- Links a robot's shoulder and elbow from one side. Datum: the shoulder axis and its reducer's output face; outward is away from the robot.
- Shoulder output: Ø120, sixteen M5 threads on Ø110.
- Elbow output: 425 up, face 12 outward, Ø93, sixteen M4 on Ø86.
- The joints' housings end 16 inward at the shoulder and 11 inward at the elbow, where the reducer's Ø110 ring stands out and its screw heads end 1 inward.
- Shoulder stop post: shank Ø18 x 14, 72 from the axis and 6° forward of straight up, seated 4 inward, 8.3 kN. A fixed segment of 75.5 radius lies beside it and ends 5 inward.
- Elbow stops, pressed in from the inward side, 32 deep: Ø20 at 48.5 forward, 344.5 up; Ø25 at 30 back, 328.5 up.
- A Ø19.2 conduit runs up the outward face, clamped 223 up by two M6, 104 apart.
- An M4 earth screw holds a ring terminal on a bare seat behind the conduit, 15 back and 174 up.
- The motors stay in place when the arm is unbolted.
- Peak bending 433 N m, plus twist from the offset load.
- 600 a year.

An arm on one side only is twisted as well as bent, and a closed box resists twist best. A sand casting in A356-T6 can have one. Its core is held through three Ø40 openings in the inner face, later plugged.

The box is about 130 mm wide and 49 to 60 mm deep, with 5.5 mm walls. 433 N m on a section modulus of about 60,000 mm³ is 7 MPa, so the size serves stiffness.

At each joint a solid web, 13 mm at the shoulder and 12 mm at the elbow, takes the sixteen screws. They are driven from open recesses in the outer face, so the arm comes off without touching the motors.

The shoulder's hub is bored Ø164, which gives room for the stop post and the segment. Bosses of 34 and 39 mm round the elbow stops run on into the hub, which spreads a crash. The conduit's clamp has an 8 mm bar, which rests on two pads; a trough 46 mm wide between them leaves 17 mm behind the conduit. The casting is milled from both sides and painted, with the earth screw's seat, the joint faces, bores and threads masked.

CAD program (build123d, mm):

```python
"""Upper arm.

The origin is on the shoulder axis (J2), 68 inward of the reducer's output face; -x is forward, -y outward and z up. J3 is the elbow.
"""

from collections import namedtuple
from functools import cache
from math import acos, cos, radians, sin, tan
from build123d import *

UPPER_ARM = 425
J2_LIMITS = (-98, 80)
DRAFT = 1
STOCK = 2
LEAD = 0.5
PITCH = {3: 0.5, 4: 0.7, 5: 0.8, 6: 1.0, 8: 1.25, 20: 1.5}
CLEAR = {3: 3.4, 4: 4.5, 5: 5.5, 6: 6.6, 8: 9}
DIMPLE = 3
DIMPLE_DEPTH = 2
Reducer = namedtuple("Reducer", "size outer ring length spline mesh rim ring_circle ring_bolts ring_bolt circle bolts bolt hat_oring spline_oring grams")
SIZE_32 = Reducer(32, 142, 24, 44, 120, 81, 114, 132, 12, 5, 100, 16, 5, (120, 1.5), (88, 1.5), 3000)
SIZE_25 = Reducer(25, 110, 20, 37, 93, 64, 88, 102, 12, 4, 77, 16, 4, (92, 1.5), (68, 1.5), 1350)
J2_UNIT, J3_UNIT = SIZE_32._replace(circle=110), SIZE_25._replace(circle=86)  # their circular splines are drilled to order, on the upper arm's bolt circles
Post = namedtuple("Post", "neck height sleeve")
ARM_POST = Post(15, 30, 28)
POST_SHANK = 25
POST_SOCKET = 32
POST_BOSS = 39
STUD_D = 20
STUD_BOSS = 34
SEGMENT_MIDDLE = 285
J2_STOP_R = 72
J2_PIN_SUNK = 14
J2_STOP_ROOM = (164, -64)
J2_PIN_SHANK, J2_PIN_BOSS = 18, 34
BARREL_R = 87
J2_HAT = -24
ARM_HALF, ARM_INNER, SHOULDER_INNER, ELBOW_INNER = 66, -62, -53, -58
ARM_FACE = ((-87, -100), (-87, 8, 50), (-111, 52, 40), (-122, 360, 50), (-95, 410, 30), (-95, 500))  # y, z of the outer face
SHOULDER_RECESS, SHOULDER_FLOOR, ELBOW_RECESS, ELBOW_FLOOR = 132, -81, 102, -92
ELBOW_RIM, ELBOW_RIM_FACE, SWELL = 118, -98, 38  # a closed rim stands round the elbow's recess; the face swells away from it at this angle
TROUGH = ((45, -98), (95, -104), (145, -109), (195, -111), (245, -112), (295, -111), (345, -107), (395, -102))  # z, y of its floor
TROUGH_HALF, BEAD_X, BEAD_Z, BEAD_R = 23, 32, (66, 348), 4
CLAMP_Z = 223
CLAMP_SEAT = -121
CLAMP_SCREWS = 104
TROUGH_DIMPLES = ((119, -106.5), (185, -110.5), (248, -112))  # z, y
ARM_WALL, ARM_CORE_HOLE, ARM_CORE_HOLES = 5.5, 40, ((0, 160), (0, 220), (0, 280))
BUFFER_SEAT, ARM_EARTH, ARM_EARTH_SEAT = ARM_INNER - STOCK, (15, 174), -111.5  # the earth screw lies on a pad in the trough, behind the conduit
ELBOW_STUD = (-48.5, 344.5)
ELBOW_POST = (30, 328.5)
J3_HAT = -43
X, Y, Z = Vector(1, 0, 0), Vector(0, 1, 0), Vector(0, 0, 1)
ORIGIN = Vector(0, 0, 0)


def spot(axis, level, u=0, v=0):
    return Vector(level, u, v) if axis.X else Vector(u, level, v) if axis.Y else Vector(u, v, level)


def spots(axis, level, pairs):
    return [spot(axis, level, *pair) for pair in pairs]


def circle(d, count, start=0, at=(0, 0)):
    """Points on a bolt circle; count is a number, or the angles themselves."""
    angles = [start + 360 * k / count for k in range(count)] if isinstance(count, int) else count
    return [(at[0] + d / 2 * cos(radians(a)), at[1] + d / 2 * sin(radians(a))) for a in angles]


def grid(width, height, at=(0, 0)):
    return [(at[0] + i * width / 2, at[1] + j * height / 2) for i, j in ((-1, -1), (1, -1), (1, 1), (-1, 1))]


def oblong(width, height, r=0, at=(0, 0)):
    return [(u, v, r) for u, v in grid(width, height, at)]


def rounded(points, radii):
    """The face inside these points, each corner rounded by its radius."""
    bends = []
    for k, (p, r) in enumerate(zip(points, radii)):
        a, b = (points[k - 1] - p).normalized(), (points[(k + 1) % len(points)] - p).normalized()
        half = acos(max(-1, min(1, a.dot(b)))) / 2
        bends.append((p + a * (r / tan(half)), p + (a + b).normalized() * (r / sin(half) - r), p + b * (r / tan(half))) if r else (p,))
    edges = []
    for bend, after in zip(bends, bends[1:] + bends[:1]):
        if len(bend) == 3:
            edges.append(Edge.make_three_point_arc(*bend))
        if (after[0] - bend[-1]).length > 1e-6:
            edges.append(Edge.make_line(bend[-1], after[0]))
    return Face(Wire(edges))


def radii_of(corners):
    return [c[2] if len(c) > 2 else 0 for c in corners]


def sketch(axis, level, corners):
    """A face across the axis, through corners (u, v) or (u, v, radius)."""
    return rounded([spot(axis, level, *c[:2]) for c in corners], radii_of(corners))


def prism(axis, corners, start, end):
    return Solid.extrude(sketch(axis, start, corners), spot(axis, end - start))


def spun(at, way, section):
    """A revolve about the line through at, from points (radius, height) or (radius, height, fillet)."""
    face = rounded([Vector(c[0], 0, c[1]) for c in section], radii_of(section))
    return Plane(at, z_dir=way).location * Solid.revolve(face, 360, Axis.Z)


def rod(at, way, d, start, end, bore=0):
    return spun(at, way, [(bore / 2, start), (d / 2, start), (d / 2, end), (bore / 2, end)])


def remove(*solids):
    add(list(solids), mode=Mode.SUBTRACT)


def edges_at(shape, axis, level):
    """The edges that lie in the plane across the axis at that level."""
    return [e for e in shape.edges() if all(abs((e @ t).dot(axis) - level) < 0.01 for t in (0, 0.3, 0.6, 1))]


FEATURES = []


def note(kind, way, **sizes):
    FEATURES.append(dict(kind=kind, way=way, **sizes))


def bore(at, way, d, depth, cored=0, island=0, lead=LEAD, above=0, in_line=False):
    """A round seat with a lead-in. cored: the hole that is there already; above: how far the metal rises round its mouth;
    in_line: it is finished from the other side, together with the seats there."""
    note("bore", way, at=at, d=d, depth=depth, cored=cored, island=island, lead=lead, above=above, in_line=in_line)
    mouth = [(d / 2, -lead), (d / 2 + lead, 0)] if lead else [(d / 2, above)]
    remove(spun(at, way, [(island / 2, -depth), (d / 2, -depth), *mouth, (island / 2, mouth[-1][1])]))


def spotface(at, way, d, above=3 * STOCK, cored=0, island=0):
    bore(at, way, d, 0, cored, island, 0, above)


def broken_edge(at, way, d, half=False):
    """A chamfer round a recess that a hand meets, or round its lower half."""
    note("break", way, at=at, d=d, lead=LEAD, half=half)
    cone = spun(at, way, [(0, -LEAD), (d / 2, -LEAD), (d / 2 + 2 * LEAD, LEAD), (0, LEAD)])
    remove(cone.split(Plane(at), Keep.BOTTOM) if half else cone)


def drill_body(at, way, d, depth, point=140):
    return spun(at, way, [(0, -depth - d / 2 / tan(radians(point / 2))), (d / 2, -depth), (d / 2, 1), (0, 1)])


def holes(points, way, d, depth, reamed=False):
    """Through holes."""
    note("ream" if reamed else "drill", way, points=points, d=d, depth=depth + 0.5)
    remove(*[rod(p, way, d, -depth - 0.5, 1) for p in points])


def dimple(at, way, d=DIMPLE, depth=DIMPLE_DEPTH):
    """A blind hole, drilled in the jig."""
    note("drill", way, points=[at], d=d, depth=depth, dimple=True)
    remove(drill_body(at, way, d, depth, 118))


def tapped(points, way, size, grip, through=False):
    """Holes for screws that reach grip deep, or threads through a wall so thick."""
    thread = grip + (2.5 if through else 2) * PITCH[size]
    depth = thread + 2 * PITCH[size]
    note("tap", way, points=points, d=size, thread=thread, depth=depth)
    core = (size - PITCH[size]) / 2
    section = [(0, -depth - core * tan(radians(20))), (core, -depth), (core, -thread), (size / 2, -thread), (size / 2, 0.5), (0, 0.5)]
    remove(*[spun(p, way, section) for p in points])


def spline_bolts(unit, at=(0, 0)):
    """Eight screws would stand in four pairs; the sixteen of each reducer here are evenly spaced."""
    pairs = [quarter + side for quarter in (0, 90, 180, 270) for side in (-15, 15)]
    return circle(unit.circle, pairs if unit.bolts == 8 else unit.bolts, 180 / unit.bolts, at)


def shifted(pairs, u, v):
    return [(p[0] + u, p[1] + v, *p[2:]) for p in pairs]


ARM_ENDS = ((0, BARREL_R, SHOULDER_INNER, SHOULDER_RECESS, SHOULDER_FLOOR, J2_UNIT, J2_HAT), (UPPER_ARM, ARM_HALF, ELBOW_INNER, ELBOW_RECESS, ELBOW_FLOOR, J3_UNIT, J3_HAT))
CLAMP_HOLES = [(-CLAMP_SCREWS / 2, 0), (CLAMP_SCREWS / 2, 0)]
J2_PIN_AT = circle(2 * J2_STOP_R, [SEGMENT_MIDDLE - 180 + sum(J2_LIMITS) / 2])[0]  # at mid-range it lies opposite the segment


def trough(wall=0):
    half = TROUGH_HALF + wall
    return Solid.make_loft([sketch(Z, z, [(-half, y + wall, 4 + wall), (half, y + wall, 4 + wall), (half + 8, y - 45), (-half - 8, y - 45)]).outer_wire() for z, y in TROUGH])


def swell(wall=0):
    """What lies before the face where it rises from the elbow's rim, or before the room behind so thick a wall."""
    land, crest, foot = ARM_FACE[-1][0] - 0.5 + wall, ARM_FACE[3][0] - BEAD_R + wall, ELBOW_RIM / 2 + 2 + wall / 3
    top = foot + (land - crest) / tan(radians(SWELL))
    return spun(Z * UPPER_ARM, Y, [(0, land), (foot, land, 4), (top, crest, 40), (top + 30, crest), (top + 30, crest - 20), (0, crest - 20)])


@cache
def upper_arm_outside():
    with BuildSketch(Plane.XZ.offset(-ARM_INNER)) as plan:
        Circle(BARREL_R)
        with Locations((0, UPPER_ARM / 2)):
            SlotCenterToCenter(UPPER_ARM, 2 * ARM_HALF, rotation=90)
        fillet([v for v in plan.vertices() if 10 < v.Y < BARREL_R], 70)
    outer_face = prism(X, [*ARM_FACE, (0, ARM_FACE[-1][1]), (0, ARM_FACE[0][1])], -100, 100)
    low, high = (spot(X, 0, y + 1, z) for y, z, _ in ARM_FACE[2:4])
    slope, run = (high - low).normalized(), BEAD_Z[1] - BEAD_Z[0]
    bead = [(0, 0), (BEAD_R, 0, BEAD_R - 0.5), (BEAD_R, run, BEAD_R - 0.5), (0, run)]
    with BuildPart() as part:
        extrude(plan.sketch, 70, taper=DRAFT)
        add(outer_face, mode=Mode.INTERSECT)
        fillet([e for e in part.edges() if e.bounding_box().max.Y < -80 and not (e.geom_type == GeomType.LINE and abs((e % 0.5).X) > 0.99)], 5)
        remove(trough())
        add([spun(low + X * x + slope * (BEAD_Z[0] - low.Z), slope, bead) for x in (-BEAD_X, BEAD_X)])
        remove(swell())
        add(spun(Z * UPPER_ARM, Y, [(0, ELBOW_FLOOR), (ELBOW_RIM / 2 + 0.2, ELBOW_FLOOR), (ELBOW_RIM / 2, ELBOW_RIM_FACE, 1), (0, ELBOW_RIM_FACE)]))
        for z, r, inner, recess, floor, _, _ in ARM_ENDS:
            add(spun(Z * z, Y, [(0, ARM_INNER), (r - 0.2, ARM_INNER), (r - 0.5, inner + STOCK), (0, inner + STOCK)]))
            remove(spun(Z * z, Y, [(0, floor - 1.5), (recess / 2 - 2 * STOCK, floor - 1.5, 3), (recess / 2 + 13, floor - 42), (0, floor - 42)]))
        for x, _ in CLAMP_HOLES:
            add(spun(spot(Y, 0, x, CLAMP_Z), Y, [(0, -112), (10, -112), (9, CLAMP_SEAT - STOCK), (0, CLAMP_SEAT - STOCK)]))
        add(spun(spot(Y, ARM_EARTH_SEAT, *ARM_EARTH), -Y, [(0, -4), (5.5, -4), (5, STOCK), (0, STOCK)]))
    return part.part


@cache
def upper_arm_core():
    half, back = ARM_HALF - ARM_WALL - 0.5, ARM_INNER - ARM_WALL
    low, high, end = shifted(ARM_FACE[2:5], ARM_WALL, -1)
    room = prism(X, [(back, low[1] + 8, 5), (low[0], low[1] + 8, 5), high, (*end[:2], 5), (back, end[1], 5)], -half, half)
    with BuildPart() as part:
        add(room.fillet(4, edges_at(room, X, -half) + edges_at(room, X, half)))
        remove(trough(ARM_WALL), swell(ARM_WALL))
        for (x, z), boss in ((ELBOW_STUD, STUD_BOSS), (ELBOW_POST, POST_BOSS)):  # each stop's boss runs on into the hub
            remove(prism(Y, oblong(boss, boss + 50, boss / 2 - 0.5, (x, z + 25)), -130, 0))
        remove(rod(ORIGIN, Y, J2_STOP_ROOM[0] + 2 * ARM_WALL, J2_STOP_ROOM[1] - 7, 0))
        remove(rod(spot(Y, 0, *J2_PIN_AT), Y, J2_PIN_BOSS, J2_STOP_ROOM[1] - J2_PIN_SUNK - ARM_WALL, 0))
        remove(rod(spot(Y, 0, *ARM_EARTH), Y, 20, -130, ARM_EARTH_SEAT + 14))
        remove(*[rod(spot(Y, 0, x, CLAMP_Z), Y, 20, -130, CLAMP_SEAT + 18) for x, _ in CLAMP_HOLES])
        for z, _, inner, _, floor, unit, hat in ARM_ENDS:
            hub, web, r, dish = unit.outer / 2 + 8, hat - unit.length + STOCK, unit.spline / 2 - STOCK, unit.mesh / 2 - 1
            remove(spun(Z * z, Y, [(0, 0), (hub, 0), (hub, floor - 20), (hub + 11, floor - 42), (0, floor - 42)]), prism(Y, oblong(140, 80, 0, (0, z)), -130, 0))
            add(spun(Z * z, Y, [(0, web - 8), (dish - 4, web - 8, 3), (dish, web), (r - 1, web, 3), (r, inner + STOCK), (r - 2, inner + 20), (0, inner + 20)]))
        r = ARM_CORE_HOLE / 2 - STOCK
        add([spun(p, Y, [(0, -10), (r, -10), (r, 0), (r - 2, 25), (0, 25)]) for p in spots(Y, ARM_INNER, ARM_CORE_HOLES)])
    return part.part


with BuildPart() as part:
    add(upper_arm_outside())
    remove(upper_arm_core())
    for z, r, inner, recess, floor, unit, hat in ARM_ENDS:
        room, heads = J2_STOP_ROOM if unit is J2_UNIT else (unit.outer + 4, hat - unit.ring - unit.ring_bolt - 2)
        web = hat - unit.length
        spotface(spot(Y, inner, 0, z), Y, 2 * r + 2, above=3, cored=unit.spline - 8)
        bore(spot(Y, inner, 0, z), Y, room, inner - heads, cored=unit.spline - 8)
        bore(spot(Y, heads, 0, z), Y, unit.spline, heads - web, cored=unit.mesh - 8)
        holes(spots(Y, web, spline_bolts(unit, (0, z))), Y, CLEAR[unit.bolt], web - floor + STOCK)
        spotface(spot(Y, floor, 0, z), -Y, recess, above=11)
        broken_edge(spot(Y, ELBOW_RIM_FACE if z else ARM_FACE[0][0], 0, z), -Y, recess, half=not z)
        dimple(spot(Y, inner - 6, -r, z), -X)  # J2 and J3 zero
    for x, _ in CLAMP_HOLES:
        spotface(spot(Y, CLAMP_SEAT, x, CLAMP_Z), -Y, 22, above=2)
    tapped(spots(Y, CLAMP_SEAT, shifted(CLAMP_HOLES, 0, CLAMP_Z)), -Y, 6, 10)
    for z, y in TROUGH_DIMPLES:
        dimple(spot(Y, y, 0, z), -Y)
    for at, head, shank in ((ELBOW_STUD, STUD_D + 2 * LEAD, STUD_D), (ELBOW_POST, ARM_POST.sleeve, POST_SHANK)):
        spotface(spot(Y, BUFFER_SEAT, *at), Y, head + 1, above=3)
        bore(spot(Y, BUFFER_SEAT, *at), Y, shank, POST_SOCKET)
    bore(spot(Y, J2_STOP_ROOM[1], *J2_PIN_AT), Y, J2_PIN_SHANK, J2_PIN_SUNK)
    spotface(spot(Y, ARM_EARTH_SEAT, *ARM_EARTH), -Y, 12, above=STOCK)
    tapped([spot(Y, ARM_EARTH_SEAT, *ARM_EARTH)], -Y, 4, 7)
    for at in spots(Y, ARM_INNER, ARM_CORE_HOLES):
        bore(at, Y, ARM_CORE_HOLE, ARM_WALL + 1, cored=ARM_CORE_HOLE - 2 * STOCK, lead=0)

result = part.part
```
